This rib stands fore and aft in the drone's inner wing, 260 mm from the centre line, one on each side: 120 a year. It holds the skins in shape and passes their load, 12 N in a 3 g gust, to two carbon tubes.

Take y aft from the rotors' middle and z from the ground.

- Wing section: from y = -189 to 126, rising 29 mm above z = 212 and falling 11.5 mm below, both at 30% of the chord. Skins are 0.7 mm thick.
- Main tube: 22 mm, at y = -94.7, z = 221.6, swept 23° aft and practically level.
- Cross tube: 12 mm, at y = -22, z = 217, square to the rib.
- A joining strip fills the first 7 mm behind the leading edge, measured fore and aft; that edge is swept 25°.
- An 8 mm lead passes ahead of the main tube. Another, with a 3.5 mm one, passes aft of the cross tube.

A flat profile with exact holes is laser work, and 3 mm birch plywood gives the skins a glue edge at little weight. The outline lies 0.8 mm under the wing's surface: the skin plus 0.1 mm of glue. Since the section tapers, I use the smaller of the outlines at the rib's two faces, so neither stands proud.

The swept tube needs a slot, 25.4 x 22.2 mm: 22/cos 23°, plus the sideways shift through 3 mm of wood, plus glue. It leaves nearly 8 mm above and 9 mm below. The cross tube has a plain 12.2 mm hole.

Three rounded windows of about 55 x 19, 41 x 28 and 39 x 18 mm save weight; the first and last pass the leads.

The rib starts at y = -180, behind the joining strip, and stops at y = 101, because the thin tail beyond would be a fragile splinter.

CAD program (CadQuery, mm):

```python
"""Boom rib, drawn flat: x here is the brief's y, y is the brief's z, and z = 0 is the middle of the plywood."""

import math
import cadquery as cq

UP, DOWN = 1, -1
WALL = 0.7
BOND = 0.1
FRAME_DEPTH = WALL + BOND  # ribs and bulkheads lie this far under the outer surface
PLY = 3
WING_Z = 212
SEAM_X = 395
SEAM_LEAD, SEAM_TRAIL = -126, 170
LEAD_SWEEP, TRAIL_SWEEP = 25, 18
TIP_X = 1150
SEAM_UP, TIP_UP = 27, 14.5
SEAM_DOWN, TIP_DOWN = 11, 8  # underside of the section
TRAIL_HALF = 1.1
CREST = 0.3  # share of the chord at which the section is thickest
REFLEX = 1.15
ROOT_BLEND = (95, 95, 42, 36, 14, 14, 4)
TIP_BLEND = (1178, 42, 24, 0, 14, 8, 7)
BOOM_BLEND, BOOM_FILLET = 20, 8  # growth of both edges and of the underside at the booms
BOOM_X = 323
BOOM_HALF = 22
SPAR_Y, SPAR_Z, SPAR_SWEEP = -205, 223.5, 23
SPAR_DROOP = 1  # the spars' plane falls aft, so that they pass over the boom tubes and end in the middle of the thin tips
SLEEVE_D = 22
CROSS_SPAR_D = 12
CROSS_SPAR_Y = -22
CROSS_SPAR_Z = 217
CENTRE_RIB_X = (190, 260)
RIB_RIM = 4.5
LEAD_STRIP_DEPTH = 7


def tan(angle):
    return math.tan(math.radians(angle))


def cos(angle):
    return math.cos(math.radians(angle))


def sin(angle):
    return math.sin(math.radians(angle))


def spaced(first, last, count):
    return [first + (last - first) * k / (count - 1) for k in range(count)]


def inset(outline, at, depth):
    """The points of outline(at), moved within their plane until they lie depth under the surface."""
    step = 0.05
    points, before, after = ([cq.Vector(*p) for p in outline(at + k * step)] for k in (0, -1, 1))
    moved = []
    for k, point in enumerate(points):
        way = cq.Vector(0, 0, 0)
        if k > 0:
            way += (point - points[k - 1]).normalized()
        if k < len(points) - 1:
            way += (points[k + 1] - point).normalized()
        inward = cq.Vector(-way.y, way.x).normalized()
        slope = (after[k] - before[k]).dot(inward) / (2 * step)
        moved.append(point + inward * (depth * math.hypot(1, slope)))
    return moved


def section(points):
    """An aerofoil with a blunt trailing edge."""
    curve = cq.Edge.makeSpline(points, parameters=[float(k) for k in range(len(points))])
    return cq.Wire.assembleEdges([curve, cq.Edge.makeLine(points[-1], points[0])])


def thickness(share):
    """Half thickness of a NACA four-digit section along its chord, 1 at the crest."""
    return 2.969 * math.sqrt(share) - 1.26 * share - 3.516 * share ** 2 + 2.843 * share ** 3 - 1.036 * share ** 4


def camber(share):
    """A mean line that is reflexed at its tail, 1 at the crest."""
    return share * (1 - share) * (1 - REFLEX * share) / (CREST * (1 - CREST) * (1 - REFLEX * CREST))


def aerofoil_height(row, share, way):
    _, _, up, down, heel = row
    return (up - down) / 2 * camber(share) + way * ((up + down) / 2 * thickness(share) + heel * share ** 2)


def aerofoil(row, short=0, count=33):
    """From the trailing edge over the top and back underneath. row: leading edge, trailing edge, top, underside, heel."""
    lead, trail = row[:2]
    points = []
    for turn in spaced(-1, 1, count):
        share = (0.75 * (1 - cos(90 * turn)) + 0.25 * abs(turn) ** 3) * (1 - short / (trail - lead))
        points.append((lead + share * (trail - lead), aerofoil_height(row, share, UP if turn < 0 else DOWN)))
    return points


def wing_row(x):
    out = (x - SEAM_X) / (TIP_X - SEAM_X)
    root = max(1 - (x - ROOT_BLEND[0]) / ROOT_BLEND[1], 0) ** 3
    tip = max(1 - (TIP_BLEND[0] - x) / TIP_BLEND[1], 0) ** 3
    boom = 1 / (1 + ((x - BOOM_X) / (BOOM_HALF + 1)) ** 6)
    fore, aft, top, under, heel = (root * a + tip * b for a, b in zip(ROOT_BLEND[2:], TIP_BLEND[2:]))
    return (SEAM_LEAD + (x - SEAM_X) * tan(LEAD_SWEEP) - fore - boom * BOOM_BLEND,
            SEAM_TRAIL + (x - SEAM_X) * tan(TRAIL_SWEEP) + aft + boom * BOOM_BLEND,
            SEAM_UP + (TIP_UP - SEAM_UP) * out + top,
            SEAM_DOWN + (TIP_DOWN - SEAM_DOWN) * out + under + boom * BOOM_FILLET,
            TRAIL_HALF + heel)


def wing_height(x, y, way):
    row = wing_row(abs(x))
    return WING_Z + aerofoil_height(row, (y - row[0]) / (row[1] - row[0]), way)


def wing_section(x, depth):
    points = inset(lambda at: aerofoil(wing_row(at), depth), x, depth)
    return section([p + cq.Vector(0, WING_Z) for p in points])


def spar_y(x):
    return SPAR_Y + abs(x) * tan(SPAR_SWEEP) * cos(SPAR_DROOP)


def spar_z(x):
    return SPAR_Z - abs(x) * tan(SPAR_SWEEP) * sin(SPAR_DROOP)


def swept_hole(diameter):
    """Length and height of the slot that lets a swept tube through a rib."""
    return diameter / cos(SPAR_SWEEP) + PLY * tan(SPAR_SWEEP) + 2 * BOND, diameter + 2 * BOND


def rib_window(x, front, back):
    """Centre, length and height of a lightening slot that leaves a rim all round."""
    top = min(wing_height(x, y, UP) for y in (front + 3, back - 3)) - RIB_RIM
    bottom = max(wing_height(x, y, DOWN) for y in (front + 3, back - 3)) + RIB_RIM
    return ((front + back) / 2, (top + bottom) / 2), back - front, round(top - bottom)


def rib_windows(x):
    nose = (wing_row(x)[0] + 20, spar_y(x) - 19)
    spans = [nose, (spar_y(x) + 19, CROSS_SPAR_Y - 13), (CROSS_SPAR_Y + 13, CROSS_SPAR_Y + 52)]
    return [rib_window(x, *span) for span in spans]


x = CENTRE_RIB_X[1]
tube = SLEEVE_D

strip_end = wing_row(x + PLY / 2)[0] + LEAD_STRIP_DEPTH / cos(LEAD_SWEEP) + 0.5
tail = wing_row(x)[1] - 25
hole_length, hole_height = swept_hole(tube)

profile = (
    cq.Sketch()
    .face(wing_section(x - PLY / 2, FRAME_DEPTH))
    .face(wing_section(x + PLY / 2, FRAME_DEPTH), mode="i")
    .push([(strip_end - 15, WING_Z)])
    .rect(30, 40, mode="s")  # room for the leading edge's strip
    .reset()
    .push([(tail + 30, WING_Z)])
    .rect(60, 40, mode="s")
    .reset()
    .push([(CROSS_SPAR_Y, CROSS_SPAR_Z)])
    .circle(CROSS_SPAR_D / 2 + BOND, mode="s")
    .reset()
    .push([(spar_y(x), spar_z(x))])
    .slot(hole_length - hole_height, hole_height, mode="s")
    .reset()
)
for centre, length, height in rib_windows(x):
    height = min(height, length - 2)
    profile = profile.push([centre]).slot(length - height, height, mode="s").reset()

result = cq.Workplane("XY").placeSketch(profile).extrude(PLY / 2, both=True)
```
